The operator's console on a tow tractor needs an upright piece between its mount and the two feet it stands on. 300 a year, indoors.

The datum is the middle of the line between the mount's two M6 screws, which are 104 mm apart and pass through from front to rear. The mount is 144 mm wide and lies against our rear face, from above the screws to 33 mm below them.

The feet are steel, 36 mm wide and 6 mm thick, centred 84 mm to either side. They meet our front face at a slope, 11 to 16 mm below the screw line.

Somebody leaning on the console's rim with 500 N pulls each screw rearward with 1.2 kN, while the mount presses at its lower end. Each foot takes half of that moment, 40 N·m. Keep within 120 mm to either side.

Screws and feet lie at different places along the piece, so it is twisted between them: 40 N·m over the 32 mm from each screw to the middle of its foot. That makes it a plate with some thickness. A section 45 mm high and 8 mm thick sees about 47 MPa of shear.

The material is S355, laser-cut and welded to the feet. It stays flat, with no fold to open under load.

The height comes from the mount. The plate reaches 35 mm below the screw line, 2 mm past the mount's lower end, because the screws' pull depends on that lever of 33 mm. If the mount bore only 20 mm down, each screw would carry about 2 kN. Above the screws 10 mm are enough.

At 204 mm wide the plate ends flush with the outer sides of the feet. The two holes are 6.6 mm, and the corners have a 3 mm radius.

The model, in FreeCAD:

```python
"""Console bracket, drawn lying flat.

x runs across from the middle, y is the height over the tractor's floor, with the screw line at 1003, and z runs forward from the rear face.
"""

import FreeCAD as App
import Part
from FreeCAD import Vector

CLEARANCE = {3: 3.4, 4: 4.5, 5: 5.5, 6: 6.6, 8: 9, 10: 11, 12: 13.5, 16: 17.5}
BRACKET_TOP = 1013
BRACKET_HALF = 102
BRACKET_T = 8
BRACKET_SCREW_X, BRACKET_SCREW_Z = 52, 1003
BRACKET_HEEL = BRACKET_SCREW_Z - 33  # bracket and mount bear on each other down to here: 500 N on the console's rim pull 1.2 kN at each M6 screw


def span(x0, x1, y0, y1, height, radius=0):
    """Makes a plate between its edges."""
    plate = Part.makeBox(x1 - x0, y1 - y0, height, Vector(x0, y0, 0))
    if radius:
        corners = [e for e in plate.Edges if e.BoundBox.ZLength > height / 2]
        plate = plate.makeFillet(radius, corners)
    return plate


def holes(places, d, depth):
    return [Part.makeCylinder(d / 2, depth + 2, Vector(x, y, -1)) for x, y in places]


def make_console_bracket():
    bracket = span(-BRACKET_HALF, BRACKET_HALF, BRACKET_HEEL - 2, BRACKET_TOP, BRACKET_T, 3)
    screws = [(BRACKET_SCREW_X, BRACKET_SCREW_Z), (-BRACKET_SCREW_X, BRACKET_SCREW_Z)]
    return bracket.cut(holes(screws, CLEARANCE[6], BRACKET_T))


result = make_console_bracket()
Part.show(result)
```
